A thin aluminium tube runs through the hollow shaft of a robot joint. It shields the wires and turns an encoder ring at its far end. This part fixes the tube to the joint's output flange.

Zero is the flange's outer face; depths go into the joint.
- Tube: 14 mm outside, its end level with zero.
- Flange: a recess 34.4 mm across and 2.5 mm deep, then a 17 mm bore through a web 4 mm thick. The web has six M2.5 threads on a 26 mm circle.
- The next link lies against the flange, so nothing may stand out beyond zero.
- The tube must run true to the flange's bore, because the encoder depends on it.
- Load: only bearing drag, well under 0.5 N m.
- For service, tube and hub come out together through the flange.

We need 6,000 a year.

The tube has to be held true and without slip, in a space only 2.5 mm deep at the flange. I turn the hub from 6061-T6 bar and bond the tube into it.

A disc 34 mm across and 2.5 mm thick fills the recess. Behind it a boss of 16.96 mm enters the 17 mm bore and centres the hub; it is as long as the web, 4 mm. Together, less a 0.3 mm chamfer on the bore's inner end and another on the tube's outer end, they give the bond 5.9 mm of length, or π × 14 × 5.9 = 259 mm². At a shear of just 1 MPa that already holds 1.8 N m, over three times the allowance for drag. The hub's bore is 14.06 mm, which leaves room for the adhesive. Over so short a seat that play would let the tube lean by 1 mm in 100 mm, so a jig must hold it in line with the boss until the adhesive has set.

Cap heads would be as high as the disc is thick, so the six holes are countersunk 1.3 mm deep. That leaves 1.2 mm of disc under the cones and keeps the outer face flush.

The part in build123d (millimetres):

```python
"""Large tube hub. The flange's outer face, from which the brief counts depths, lies at z = -81; +z goes into the joint."""

import math
from dataclasses import dataclass
from build123d import *

CLEARANCE = {2: 2.2, 2.5: 2.9, 3: 3.4, 4: 4.5, 5: 5.5, 6: 6.6, 8: 9}
SUNK_HEAD = 2.2
SLIP = 0.04  # off a pilot's diameter
BOND = 0.06  # play of a bonded seat


@dataclass(frozen=True)
class Size:
    """What differs between the large and the small joint module."""
    name: str
    barrel: float  # housing diameter
    port_d: float
    port: float  # from the axis to the port's mating face
    blend: float  # between port and barrel
    scallop: float  # height of the arch on each flank
    rim: float  # z at which the slanted rear rim crosses the axis
    room: float  # inside diameter at the floor of the wire gap
    draft: float
    top: float  # z of the cap's face
    cap_wall: float
    cap_round: float
    face: float  # z of the output face
    spigot: float  # diameter of output flange and housing nose
    lip: float  # depth of a port's socket
    plate: float  # thickness of a keyhole flange
    gap: float  # spanner gap behind it
    nose: float  # length of the seat for ring and band
    screw: float  # thread of coupling, reducer, output and support screws
    coupling_pcd: float
    keyhole: float
    washer: float  # thickness of the captive washer under a coupling screw
    face_ring: float  # O-ring in a keyhole flange's face
    ratio: int
    gear: float  # z of the circular spline's face
    gear_d: float  # outside of the crossed roller bearing
    gear_length: float
    gear_pcd: float
    gear_screws: int
    race_d: float  # between the rings of the crossed roller bearing
    race_at: float  # from the circular spline's face to the outer ring
    spline_d: float
    spline_width: float
    output_pcd: float
    output_angles: tuple  # of the output screws in each quarter
    cup_d: float  # flexspline
    cam_pcd: float
    cam_screw: float
    shelf: float  # thickness of the wall that carries the reducer
    seal: tuple  # bore, outside, width
    o_ring: float
    bearing: tuple  # bore, outside, width, outside of the inner ring
    stator: tuple  # outside, bore, stack, end windings
    stator_at: float
    rotor_bore: float
    sleeve: tuple  # outside, bore behind the stator
    support: float  # z of the motor support's seat
    rib_core: float  # depth to which the ribs are cored
    post_pcd: float  # standoffs and support screws
    drum: float  # outside of the brake drum
    pin_r: float  # radius at which the brake pin stands
    star: tuple  # brake disc: spokes, diameter of its ring, a spoke's width and fillet at the root
    lining: tuple  # bore, outside
    slinger: float  # outside of a friction washer
    shim: float  # outside of the DIN 988 ring behind the brake spring
    lead_r: float  # radius at which the motor leads rise
    lead_hole: float
    tube: float  # wire tube
    tube_bearing: tuple  # at its rear end; sizes as for bearing
    hub_pcd: float
    bundle: float  # bore of a wire bush
    pole_pairs: int  # on a code ring's master track; the nonius track has one less
    board_d: float
    cap_post: float
    lengths: tuple  # of the coupling, reducer, output, support and cam screws

    front = property(lambda s: s.tip + s.nose)  # where the paint begins
    tip = property(lambda s: s.face + s.plate + s.gap)
    brim = property(lambda s: s.gear + s.gear_length)
    seat = property(lambda s: s.brim + SEAL_PLATE)
    floor = property(lambda s: s.seat + s.shelf)
    deck = property(lambda s: s.support + s.bearing[2] + SHOULDER)
    rear_bearing = property(lambda s: s.support - GREASE_WELL)
    cover = property(lambda s: s.deck + DRUM_HEIGHT + COVER)
    board = property(lambda s: s.deck + BOARD_POST)
    front_bearing = property(lambda s: s.face + HUB_PLATE + HUB_WEB + PRELOAD_HEIGHT)
    neck = property(lambda s: s.spline_d + 4)
    hub_d = property(lambda s: s.hub_pcd + 8)
    tube_bore = property(lambda s: s.tube_bearing[0] - 2 * TUBE_WALL)
    shaft_end = property(lambda s: s.deck + SHAFT_STUB)
    chamber = property(lambda s: 2 * s.pin_r - 2)  # diameter of the room in which the brake disc turns
    solenoid_r = property(lambda s: (s.code_ring + SOLENOID_D + 1) / 2)  # clear of the code rings
    track = property(lambda s: s.pole_pairs * POLE / math.pi)  # radius of the master track
    code_ring = property(lambda s: round(2 * s.track + 3))
    code_bore = property(lambda s: s.code_ring - 2 * CODE_WIDTH)
    reader = property(lambda s: s.track - TRACK_PITCH / 2 - SENSOR_AT)  # radius of the encoder board's inner edge


LARGE = Size("Large", barrel=120, port_d=118, port=59.5, blend=2.5, scallop=31.5, rim=48, room=110.5, draft=1.2,
             top=85, cap_wall=2.5, cap_round=7, face=-81, spigot=114, lip=5, plate=6, gap=4.5, nose=6.5,
             screw=4, coupling_pcd=102, keyhole=9, washer=0.8, face_ring=88,
             ratio=121, gear=-62, gear_d=110, gear_length=34, gear_pcd=102, gear_screws=12, race_d=88, race_at=12,
             spline_d=85, spline_width=10, output_pcd=77, output_angles=(15, 45, 75), cup_d=64, cam_pcd=33, cam_screw=3, shelf=6,
             seal=(40, 50, 4), o_ring=90, bearing=(25, 37, 7, 28.8), stator=(85, 63, 23, 5.5), stator_at=-11, rotor_bore=51,
             sleeve=(92, 81), support=25, rib_core=27, post_pcd=100, drum=90, pin_r=32,
             star=(3, 35, 7.5, 6), lining=(27, 34), slinger=40, shim=35, lead_r=37, lead_hole=8,
             tube=14, tube_bearing=(12, 18, 4, 14), hub_pcd=26, bundle=5.5, pole_pairs=64, board_d=108, cap_post=15, lengths=(14, 35, 30, 16, 16))
SEAL_PLATE = 5.5
SHOULDER = 1
HUB_PLATE, HUB_WEB, HUB_SCREW, HUB_SCREWS = 2.5, 4, 2.5, 6
TUBE_WALL = 1
DRUM_HEIGHT = 8
COVER = 3
GREASE_WELL = 1.5  # under the deck; the lower friction washer turns in it, and flings off what the rear bearing may weep
PRELOAD_HEIGHT = 1.2
SOLENOID_D = 13
SHAFT_STUB = 12  # from the deck to the rotor shaft's end
POLE, TRACK_PITCH, SENSOR_AT = 1.28, 3.6, 3.5  # of the iC-MU: pole width, from master to nonius track, from the board's edge to its middle
CODE_WIDTH = 6.5
BOARD_POST = 28
UP = (Align.CENTER, Align.CENTER, Align.MIN)
CUT = Mode.SUBTRACT


def polar(radius, angle):
    return radius * math.cos(math.radians(angle)), radius * math.sin(math.radians(angle))


def circle_of(pcd, count, start=0):
    return [polar(pcd / 2, start + 360 * k / count) for k in range(count)]


def outline(corners):
    """A section's corners as (radius, z), with their chamfers cut."""
    points = []
    for before, corner, after in zip(corners[-1:] + corners[:-1], corners, corners[1:] + corners[:1]):
        here = Vector(corner[0] / 2, corner[1])
        ends = [here + (Vector(n[0] / 2, n[1]) - here).normalized() * corner[2] for n in (before, after)] if corner[2:] else [here]
        points += [(p.X, p.Y) for p in ends]
    return points


def section(corners):
    with BuildSketch(Plane.XZ) as sketch:
        Polygon(*outline(corners), align=None)
    return sketch.sketch


def discs(points, d, height, plane=Plane.XY):
    with BuildSketch(plane.offset(height)) as sketch:
        with Locations(*points):
            Circle(d / 2)
    return sketch.sketch


def countersinks(points, thread, height, way):
    head = SUNK_HEAD * thread
    with BuildPart() as cones:
        with Locations(*[Plane((x, y, height), z_dir=(0, 0, way)) for x, y in points]):
            Cone(head / 2, thread / 2, (head - thread) / 2, align=UP)
    return cones.part


def hub_holes(s):
    return circle_of(s.hub_pcd, HUB_SCREWS)


def tube_hub_section(s):
    back, end, boss = s.face + HUB_PLATE, s.face + HUB_PLATE + HUB_WEB, s.tube + 3 - SLIP
    return [(s.tube + BOND, s.face), (s.hub_d, s.face, 0.3), (s.hub_d, back), (boss, back), (boss, end, 0.3), (s.tube + BOND, end, 0.3)]


L = LARGE
s = L

with BuildPart() as hub:
    revolve(section(tube_hub_section(s)))
    extrude(discs(hub_holes(s), CLEARANCE[HUB_SCREW], s.face), HUB_PLATE, mode=CUT)
    add(countersinks(hub_holes(s), HUB_SCREW, s.face, 1), mode=CUT)

result = hub.part
```
